- Carries one motor of a racing quadcopter; 12,000 a year, plus spares. Pilots break them and replace them.
- Datum: hub centre, x along the arm, in mm.
- Motor axis at x = 110, thrust 14 N upward. Motors up to 28 across, M3 holes on a 16 or 19 circle, or M2 pairs 16 apart along and 12 across. The shaft clip needs an 8 hole.
- Three M3 screws at (8.1, 0), (21.4, 2.8), (25.4, -5.4). Flat plates clamp the arm above and below out to x = 29.5.
- Neighbouring arms begin at two lines through the datum, at -37.5 and +52.5 degrees to x. Hole positions are mirrored from each arm to the next.
- Speed controllers with bare joints are taped on top; a 30 x 13 foot sticks underneath at x = 81 and takes 75 N in a bad landing.
- All four arms together: 55 g at most. Carbon and glass sheet cannot be cut here.

One flat outline fits all four places if two arms are turned over, so pilots need a single spare. I buy it ready cut from 4 mm carbon plate, woven along and across the arm. Four arms weigh about 53 g. Carbon conducts, so an insulating shrink sleeve is packed with every arm, and goes over the controller before that is taped on.

The blade is 18 mm wide, leaving 2 mm beside the outer screw hole. There, 14 N on an 84.6 mm lever gives 30 MPa, and a bad landing 75 x 55.6/39.5 = 106 MPa, against about 500 MPa. Stiffness decides the material: at 50 GPa the motor rises 0.5 mm at full thrust. Phenolic laminate could be routed here and would insulate the controllers, but at 7 GPa the motor would rise 3.6 mm, too much for racing. Within 55 g the laminate could grow only to 4.6 mm, which still gives 2.4 mm.

The root is a right-angled point, 0.05 mm short of each boundary line, so neighbouring arms locate one another.

At the motor the arm widens to 26 mm. Its end has three lobes on a 14.3 mm radius, just outside a 28 mm motor, which meet an obstacle first. Diagonal slots take both M3 circles. Slots along and across, open to the 8.5 mm centre hole, take the M2 pairs.

The part in build123d (millimetres):

```python
"""Arm."""

import math
from build123d import *

WHEELBASE = 220
SWEEP = 37.5  # each arm's angle from the line across the craft
ARM_T = 4  # carbon plate, bought ready cut, woven along and across the arm
REACH = WHEELBASE / 2
M3_CLEAR = 3.2
STACK = 30.5  # the standard square of flight controllers, M3
INNER_HOLE = (6.4, 4.9)
POST_HOLE = (STACK / 2, STACK / 2)
OUTER_HOLE = (23.4, 11.2)
ARM_HOLES = (INNER_HOLE, OUTER_HOLE, POST_HOLE)
ARM_W = 18
ROOT_PLAY, ROOT_TIP = 0.05, 2  # the four points nest and locate one another, each this far from the hub's middle lines
NECK_FROM, NECK_TO, NECK_R = 91, 101, 25
SEAT_W, SEAT_END = 26, 112.5
LOBE_R, LOBE_SPREAD, LOBE_EDGE, LOBE_ROOT = 14.3, 75, 0.8, 1.3
NOTCH_ANGLE, NOTCH_AT, NOTCH_D = 30, 15.7, 7
SHAFT_HOLE = 8.5
M3_SLOT_W, M3_PATTERN = 3.2, (16, 19)  # 22-size motors: M3 at 16 and 19
M2_SLOT_W, M2_PATTERN = 2.2, (16, 14)  # 18-size motors: M2 at 16 along the arm, up to 14 across


def polar(radius, angle):
    return radius * math.cos(math.radians(angle)), radius * math.sin(math.radians(angle))


def on_arm(point):
    """A point of the hub, as the rear left arm sees it: along and across."""
    turned = Vector(point).rotate(Axis.Z, -SWEEP)
    return turned.X, turned.Y


def corners_at(builder, points):
    return [builder.vertices().sort_by_distance((x, y, 0))[0] for x, y in points]


lobe_x, lobe_y = polar(LOBE_R, LOBE_SPREAD)
with BuildPart() as arm:
    with BuildSketch() as outline:
        with BuildLine():
            Polyline((0, 0), (0, ARM_W / 2), (NECK_FROM, ARM_W / 2), (NECK_TO, SEAT_W / 2), (SEAT_END, SEAT_W / 2), (REACH + lobe_x, lobe_y))
            RadiusArc((REACH + lobe_x, lobe_y), (REACH + LOBE_R, 0), LOBE_R)
            Line((REACH + LOBE_R, 0), (0, 0))
        make_face()
        fillet(corners_at(outline, [(NECK_FROM, ARM_W / 2), (NECK_TO, SEAT_W / 2)]), NECK_R)
        fillet(corners_at(outline, [(SEAT_END, SEAT_W / 2)]), LOBE_ROOT)
        # Three lobes take a crash before the motor does
        with Locations((REACH, 0)), Locations(polar(NOTCH_AT, NOTCH_ANGLE)):
            Circle(NOTCH_D / 2, mode=Mode.SUBTRACT)
        fillet([v for v in outline.vertices() if v.Y > 1 and abs(math.hypot(v.X - REACH, v.Y) - LOBE_R) < 0.01], LOBE_EDGE)
        mirror(about=Plane.XZ)
        # The root fills one quarter of the hub
        point = on_arm((ROOT_PLAY, ROOT_PLAY))
        with Locations(Location(point, -SWEEP)):
            Rectangle(WHEELBASE, WHEELBASE, align=Align.MIN, mode=Mode.INTERSECT)
        fillet(corners_at(outline, [point]), ROOT_TIP)
    extrude(amount=ARM_T)
    with BuildSketch():
        with Locations(*map(on_arm, ARM_HOLES)):
            Circle(M3_CLEAR / 2)
        with Locations((REACH, 0)):
            Circle(SHAFT_HOLE / 2)
            SlotCenterToCenter(M2_PATTERN[0], M2_SLOT_W)
            SlotCenterToCenter(M2_PATTERN[1], M2_SLOT_W, rotation=90)
            with PolarLocations(sum(M3_PATTERN) / 4, 4, start_angle=45):
                SlotCenterToCenter((M3_PATTERN[1] - M3_PATTERN[0]) / 2, M3_SLOT_W)
    extrude(amount=ARM_T, mode=Mode.SUBTRACT)

result = arm.part
```
